Root of a robot's upper arm: it joins a carbon tube to a drive shaft. Origin where shaft axis and tube axis cross; mm.
- Shaft end: at 20.15 along its axis, against a 37 × 0.15 mm friction shim (coefficient 0.5). Pilot 14, 4 long. Seven M6 threads, 11 deep, at 45° steps on a 28 circle; a 6 mm dowel in the eighth place, toward the tube.
- Tube: 32 outside, starting 26 from the shaft axis.
- End stops: two hard polyurethane pads between radii 30 and 46, from 21 to 39 along the shaft. They sit either side of a direction 25° below straight back, each on a 4 mm pin at radius 38, 19° off that direction. This part must push them.
- A 5 mm gauge pin passes at radius 41.5 in that direction.
- 300 N m at peak; 465 through a pad.
- Washed daily; screw heads must be covered.
- 600 a year.

The clamp joint decides the load path. Seven M6 screws at 15.5 kN, with 0.5 friction on a 14 mm radius, hold 760 N m against 465. The dowel only sets the angle. The face under the shim stays bare.

I mill the hub from 7075, 40 mm wide. A 40 mm recess, 9.5 deep, sinks the screw heads and leaves 3.5 mm for a cap. The tube is bonded 40 mm deep, and its socket stops 6 mm short of that recess. Four facets taper the body to an eight-sided end, with at least 2.9 mm of wall round the tube.

Behind the axis a tail carries a wedge-shaped lug, about 16 mm wide at mid radius, between the two pads. A stop hit puts 465 / 0.038 = 12 kN on it, 9 mm above its foot, or roughly 190 MPa at its wide end. That is why the alloy is a strong one and the lug is solid with the hub.

The part in CadQuery (millimetres):

```python
"""Arm hub."""

from math import atan2, cos, degrees, hypot, radians, sin
import cadquery as cq

POD_R = 62
NOSE = 21
STOP_TURN = 245
STOP_R = (30, 46)
STOP_TOP = 39
STOP_FOOT_W = 34
BUFFER_SPREAD, BUFFER_SKEW, BUFFER_BACK = 35, 12, 7  # a pad's middle from the lug's; each end face is turned from that middle, then set off from the axis
BUFFER_PIN = (4, 24)
BUFFER_PIN_TURN = 16
ZERO_R = 41.5
ZERO_D = 5
BUFFER_T = STOP_TOP - NOSE
TUBE_D = 32
BOND_GAP = 0.15
HUB_W, HUB_H, HUB_L, HUB_END_H, HUB_END_FLAT, FACET_LAND = 40, 54, 66, 38, 16, 0.3
HUB_TAIL, HUB_TAIL_H, HUB_TAIL_T, HUB_SOCKET = 24, 28, 16, 40
HUB_PCD = 28
HUB_PILOT = 14
HUB_RECESS = 9.5
HUB_CAP_D = 40
CLEAR = {3: 3.4, 4: 4.5, 5: 5.5, 6: 6.6, 8: 9, 10: 11}


def polar(r, angle):
    return r * cos(radians(angle)), r * sin(radians(angle))


def turned(x, y, angle):
    return polar(hypot(x, y), degrees(atan2(y, x)) + angle)


def ring_of(pcd, count, start=0):
    """Places on a bolt circle."""
    return [polar(pcd / 2, start + 360 * k / count) for k in range(count)]


ZERO_HOLE = [polar(ZERO_R, STOP_TURN)]
BUFFER_PINS = [polar(sum(STOP_R) / 2, STOP_TURN + side * (BUFFER_SPREAD - BUFFER_PIN_TURN)) for side in (-1, 1)]
HUB_SCREWS = [polar(HUB_PCD / 2, a) for a in (0, 45, 135, 180, 225, 270, 315)]
HUB_DOWELS = ring_of(HUB_PCD, 1, 90)
CENTRE = [(0, 0)]


def drilled(places, d, start, end, plane="XY"):
    """Plain holes or threads along a plane's normal, to be taken from a piece."""
    low, high = sorted((start, end))
    return cq.Workplane(plane).workplane(offset=low).pushPoints(places).circle(d / 2).extrude(high - low)


def stop_sector(middle, skew, offset, z, height):
    """A piece of the ring in which lug and buffers lie; each end is turned from its middle by skew, and lies offset beyond the axis."""
    corners = [turned(r, side * offset, middle + side * skew) for side in (-1, 1) for r in (HUB_W / 2, POD_R)[::-side]]
    ring = cq.Workplane("XY", origin=(0, 0, z)).circle(STOP_R[1]).circle(STOP_R[0]).extrude(height)
    return ring.intersect(cq.Workplane("XY", origin=(0, 0, z)).polyline(corners).close().extrude(height))


def hub_outline(z):
    """The hub seen along the shoulder axis: X up, Y toward the elbow."""
    side = [(HUB_TAIL_H / 2, -HUB_TAIL), (HUB_H / 2, 0), (HUB_END_H / 2, HUB_L)]
    return cq.Workplane("XY", origin=(0, 0, z)).polyline(side + [(-x, y) for x, y in side[::-1]]).close()


def stop_lug():
    """The lug that backs the two buffers."""
    return stop_sector(STOP_TURN, BUFFER_SPREAD - BUFFER_SKEW, -BUFFER_BACK, NOSE, BUFFER_T)


def stop_foot():
    """The low step round the lug on which the buffers lie."""
    return stop_sector(STOP_TURN, 0, STOP_FOOT_W / 2, HUB_W / 2, NOSE - HUB_W / 2)


def in_tail_notch(edge):
    """Whether an upright edge lies where the tail's flank meets the hub."""
    c = edge.Center()
    return abs(abs(turned(c.x, c.y, -STOP_TURN)[1]) - STOP_FOOT_W / 2) < 0.01 and hypot(c.x, c.y) < STOP_R[0]


def tail():
    """The hub's outline with the tail on which the lug stands."""
    z = HUB_W / 2 - HUB_TAIL_T
    return (
        cq.Workplane("XY", origin=(0, 0, z))
        .box(POD_R, STOP_FOOT_W, HUB_TAIL_T, centered=(False, True, False))
        .rotate((0, 0, 0), (0, 0, 1), STOP_TURN)
        .intersect(cq.Workplane("XY", origin=(0, 0, z)).circle(STOP_R[1]).extrude(HUB_TAIL_T))
        .union(hub_outline(z).extrude(HUB_TAIL_T))
        .edges("|Z")
        .filter(in_tail_notch)
        .fillet(5.5)
    )


hub = hub_outline(-HUB_W / 2).extrude(HUB_W).union(tail())

across = cq.Vector(HUB_L, (HUB_H - HUB_END_FLAT) / 2).normalized()
for i, k in ((1, 1), (1, -1), (-1, 1), (-1, -1)):  # four facets run out from the ridges to an eight-sided end
    facet = cq.Plane(
        origin=(i * (HUB_H / 2 + FACET_LAND), 0, k * HUB_W / 2),
        xDir=(across.y, -i * across.x, 0),
        normal=(i * across.x, across.y, k),
    )
    hub = hub.cut(cq.Workplane(facet).rect(300, 300).extrude(100))

hub = hub.union(stop_foot()).union(stop_lug())

floor = HUB_RECESS - HUB_W / 2
hub = (
    hub.cut(drilled(ZERO_HOLE, ZERO_D, 0, STOP_TOP))
    .cut(drilled(BUFFER_PINS, BUFFER_PIN[0] - 0.02, 0, NOSE))
    .cut(drilled(CENTRE, TUBE_D + BOND_GAP, HUB_SOCKET - HUB_L, -HUB_L, "XZ"))
    .cut(drilled(CENTRE, HUB_CAP_D, -HUB_W / 2, floor))
    .cut(drilled(CENTRE, HUB_PILOT, HUB_W / 2 - 4.5, HUB_W / 2))
    .cut(drilled(HUB_SCREWS, CLEAR[6], floor, HUB_W / 2))
    .cut(drilled(HUB_DOWELS, 5.98, HUB_W / 2 - 10, HUB_W / 2))
)

result = hub
```
